- Turning member of a spring-closed holding brake in a servo motor.
- It slides on a steel hub with 18 teeth, 33.6 across the roots and 37.8 across the tips, flanks at 30° to the radius. Tooth width is 14° at the root and 6° at the tip.
- Two ground steel plates grip it with 315 N, or 301 N when worn. They stand 3.7 apart when released, and the disc must then run free at 3,000 rpm.
- Three posts, 7 across, stand at radius 44 round it.
- It has to hold 5.5 N m at all times, dry, hot or cold. In a slip it may pass 10 N m.
- It is fitted by hand, from one side.
- We need 6,000 a year.

Friction decides the material. A phenolic brake compound gives at least 0.35 on dry steel, cold and hot, and is strong enough to carry its own spline, so the disc is one piece without a steel core. It is transfer moulded through a gate at the rim.

The linings run from radius 31 to 40 on both faces, just inside the posts. Worn, they hold 2 x 0.35 x 301 x 0.0355 = 7.5 N m. Inside them the web is 0.4 mm lower on each face, so only the linings touch the plates.

The disc is 3.5 mm thick, which leaves 0.2 mm to run free. Moulding can't hold that closely enough, so both linings have 0.2 mm of stock and are faced.

The spline has 0.06 mm of play on each flank, to slide easily, and a lead-in on one side. At 10 N m its teeth share 560 N, about 7 MPa.

The model, in CadQuery:

```python
"""Friction disc. Both linings are faced, since the disc's thickness sets the brake's air gap."""

import math
import cadquery as cq

LEAD_IN = 0.5
BRAKE_D = 98
DISC_T = 3.5
LINING_R, LINING_STOCK = (31, 40), 0.2
SPLINE_TEETH = 18
SPLINE_ROOT = 16.8
SPLINE_TIP = 18.9
FLANK_PLAY, TIP_PLAY = 0.06, 0.15


def polar(r, angle):
    return r * math.cos(math.radians(angle)), r * math.sin(math.radians(angle))


def angles(count, first=0):
    return [first + 360 * k / count for k in range(count)]


def spline(flank_play=0, tip_play=0):
    """The corners of the brake hub's 30 degree spline, grown by the play at its flanks, and at its tips and roots."""
    pitch = 360 / SPLINE_TEETH

    def half(r):
        share = (r - SPLINE_ROOT) / (SPLINE_TIP - SPLINE_ROOT)
        return (0.35 - 0.2 * share) * pitch + math.degrees(flank_play / math.cos(math.radians(30)) / r)

    root, tip = SPLINE_ROOT + tip_play, SPLINE_TIP + tip_play
    return [polar(r, a + side * half(r)) for a in angles(SPLINE_TEETH) for r, side in ((root, -1), (tip, -1), (tip, 1), (root, 1))]


def friction_blank(stock):
    """The disc as moulded, with stock on both linings and a lead-in on every flank of its teeth."""
    inner, outer = LINING_R
    web, front, rear = 0.4, -stock, DISC_T + stock
    blank = (
        cq.Workplane("XZ")
        .polyline([(0, web), (inner - 1, web), (inner + 0.5, front), (outer, front), (outer - 0.1, rear), (inner + 0.5, rear), (inner - 1, DISC_T - web), (0, DISC_T - web)])
        .close()
        .revolve(360, (0, 0), (0, 1))
    )
    bore = cq.Workplane("XY").polyline(spline(FLANK_PLAY, TIP_PLAY)).close().extrude(DISC_T)
    lead_in = (
        cq.Workplane("XY")
        .workplane(offset=web)
        .polyline(spline(FLANK_PLAY + 0.35, TIP_PLAY + 0.35))
        .close()
        .workplane(offset=LEAD_IN)
        .polyline(spline(FLANK_PLAY, TIP_PLAY))
        .close()
        .loft(ruled=True)
    )
    return blank.cut(bore).cut(lead_in)


faced = cq.Workplane("XY").circle(BRAKE_D).extrude(DISC_T)
disc = friction_blank(LINING_STOCK).intersect(faced)

result = disc
```
